- Function: carries two suction-cup holders on a gripper frame, one on each side of its middle. Each is set by hand from 31 to 103 mm out.
- Datum: the rear face, which lies on a flat spine 40 mm wide, at mid-length.
- Spine: two M5 x 12 screws from the front, 14 mm apart across the bar. They pass the spine's 3 mm web and 5.1 mm slot into a plate with 5 mm of thread. They alone guide the bar.
- Holder: an M14 x 1 body square to the datum. In front sits a hexagon nut, 24 mm across flats and 4 mm thick, that no spanner can reach, so the bar must hold it. Behind is a bracket whose lug, 13.9 mm wide, reaches 12 mm outboard of the holder's axis.
- The holder's finger grip starts 10.5 mm in front of the datum and must stay free.
- Load: 14.4 N along each holder.
- Length up to 280 mm; 2,000 a year.

The front nut has to be held without a tool, so the bar is a channel with its walls 24.3 mm apart, close on the nut's flats. An extrusion in 6061-T6 gives those walls for nothing along the whole length. The shop then saws it to 248 mm, mills it in one set-up and has it anodised.

At 9.5 mm high the channel ends 1 mm short of the finger grip. Its web is 2 mm thick, which leaves the M5 x 12 screws enough length to fill the plate's thread.

Each slot is 14.2 mm wide. The round inner end stops the holder at 31 mm; the square outer end, at 115 mm, stops the bracket's lug when the holder is at 103 mm.

At the inner end of the slot the load gives 14.4 N x 72 mm / 71 mm³, about 15 MPa. The two screw holes are 5.1 mm, close on the screws that guide the bar.

CAD program (CadQuery, mm):

```python
"""Crossbar."""

import cadquery as cq

CUP_MIN = 31
M14 = 14
PROFILE_LENGTH = 248
BAR_WIDTH, BAR_HEIGHT, BAR_WEB = 28, 9.5, 2
BAR_INSIDE = 24.3  # the 24 mm cup nut slides in it as extruded
BAR_RADIUS, BAR_ROOT, BAR_CORNER = 2.8, 0.4, 5
BAR_RELIEF, BAR_RELIEF_DEPTH = 2, 0.1  # a shallow step in the web along each leg
SLOT_WIDTH, SLOT_END = 14.2, 115
SLOT_CENTRE = CUP_MIN + (SLOT_WIDTH - M14) / 2  # of the round end, against which the holder stops
SLOT_CORNER = 1  # left by the cutter
CLAMP_PITCH, CLAMP_CLEAR = 14, 5.1  # the two screws fit closely in the bar's holes and the spine's slot, and so guide the bar


def crossbar_profile():
    """The extruded section: a channel that keeps the cup nuts from turning."""
    on_base = (True, True, False)
    channel = (
        cq.Workplane("XY", origin=(0, 0, BAR_WEB - BAR_RELIEF_DEPTH))
        .box(PROFILE_LENGTH, BAR_INSIDE, BAR_HEIGHT, centered=on_base)
        .edges("|X and <Z")
        .fillet(BAR_ROOT)
    )
    web = cq.Workplane("XY").box(PROFILE_LENGTH, BAR_INSIDE - 2 * BAR_RELIEF, BAR_WEB, centered=on_base)
    return (
        cq.Workplane("XY")
        .box(PROFILE_LENGTH, BAR_WIDTH, BAR_HEIGHT, centered=on_base)
        .edges("|X and <Z")
        .fillet(BAR_RADIUS)
        .cut(channel)
        .union(web)
    )


bar = crossbar_profile().edges("|Y and >Z").fillet(BAR_CORNER)

# Two slots for M14 holders, round inside and square outside, and the holes of the clamp screws
slot = (
    cq.Workplane("XY")
    .moveTo(SLOT_CENTRE, SLOT_WIDTH / 2)
    .lineTo(SLOT_END, SLOT_WIDTH / 2)
    .lineTo(SLOT_END, -SLOT_WIDTH / 2)
    .lineTo(SLOT_CENTRE, -SLOT_WIDTH / 2)
    .threePointArc((SLOT_CENTRE - SLOT_WIDTH / 2, 0), (SLOT_CENTRE, SLOT_WIDTH / 2))
    .close()
    .extrude(BAR_WEB)
    .edges("|Z and >X")
    .fillet(SLOT_CORNER)
)
clamp_holes = cq.Workplane("XY").rarray(1, CLAMP_PITCH, 1, 2).circle(CLAMP_CLEAR / 2).extrude(BAR_WEB)

result = bar.cut(slot).cut(slot.mirror("YZ")).cut(clamp_holes)
```
